Carry a spring cable reel and a sheave fork on the side of the robot's mast foot. Heights are from the foot's base, sideways positions from its middle.

- Foot: a flat side face 20 mm high, with M4 threads at ±10, 10 up.
- Fork: against your inner face, held by 2.9 mm tapping screws at ±8, 51 up, driven from outside.
- Sheave: 41.2 mm across and 5 wide, axis 42 up and 5.7 mm behind your inner face. It pokes out through your part with a 2.4 mm cable round it.
- Reel: 64 mm across, 90 g, on your outer face, with two M3 threads 20 mm above and below its centre. The cable leaves it downward, 26 mm to one side of that centre, and must drop straight onto the sheave at the middle. The reel must clear the sheave.

The reel's pull is light. We build five robots a year.

Everything here bolts to one plane, so a flat plate will do: 2 mm 5052, laser-cut with all its holes, nothing bent.

The cable leaves the reel 26 mm off its centre, so the reel's centre goes 26 mm to the side and the cable falls on the middle line. At 98 mm up, the reel's lower edge is at 66 mm and the sheave's top at 62.6.

The sheave passes through a slot 7 mm wide that runs from 19.5 to 64.5 mm up. At the plate, sheave and cable reach about 20.4 mm from the axis height, and the slot reaches 22.5.

The outline follows the load: 36 mm wide at the foot, then leaning over behind the reel, where it narrows from 56 mm to 24 at the top. Two 4.5 mm holes take the foot's screws, two of 3.2 mm the fork's, and two of 3.4 mm the reel's, which go in from behind. All corners have a 3 mm radius.

The part in CadQuery (millimetres):

```python
"""Reel plate. x is sideways from the foot's middle, y is the height above its base, and z = 0 is the inner face."""

import cadquery as cq

SIDES = (1, -1)
CLEAR = {2: 2.4, 2.5: 2.9, 3: 3.4, 4: 4.5, 5: 5.5}
SHEAVE_R = 20
SHEAVE_W = 5
SHEAVE_Z = 42
SHEAVE_ROOM = SHEAVE_W + 2
GUIDE_SCREWS = [(s * 8, 9) for s in SIDES]
REEL_AT = (-26, 98)
REEL_BOLTS = (20, -20)
REEL_PLATE_T = 2
PLATE_BOLTS = [(s * 10, 10) for s in SIDES]


left, right, top = REEL_AT[0] - 12, REEL_AT[0] + 12, REEL_AT[1] + 28
points = [(-18, 2), (18, 2), (18, 70), (right, top), (left, top), (left, 66), (-18, 40)]
plate = (
    cq.Workplane("XY")
    .polyline(points)
    .close()
    .extrude(REEL_PLATE_T)
    .edges("|Z")
    .fillet(3)
)
plate = (
    plate.faces(">Z")
    .workplane(origin=(0, 0, 0))
    .pushPoints([(0, SHEAVE_Z)])
    .slot2D(2 * (SHEAVE_R - 1) + SHEAVE_ROOM, SHEAVE_ROOM, 90)
    .cutThruAll()
    .pushPoints(PLATE_BOLTS)
    .hole(CLEAR[4])
    .pushPoints([(y, SHEAVE_Z + z) for y, z in GUIDE_SCREWS])
    .hole(3.2)
    .pushPoints([(REEL_AT[0], REEL_AT[1] + z) for z in REEL_BOLTS])
    .hole(CLEAR[3])
)

result = plate
```
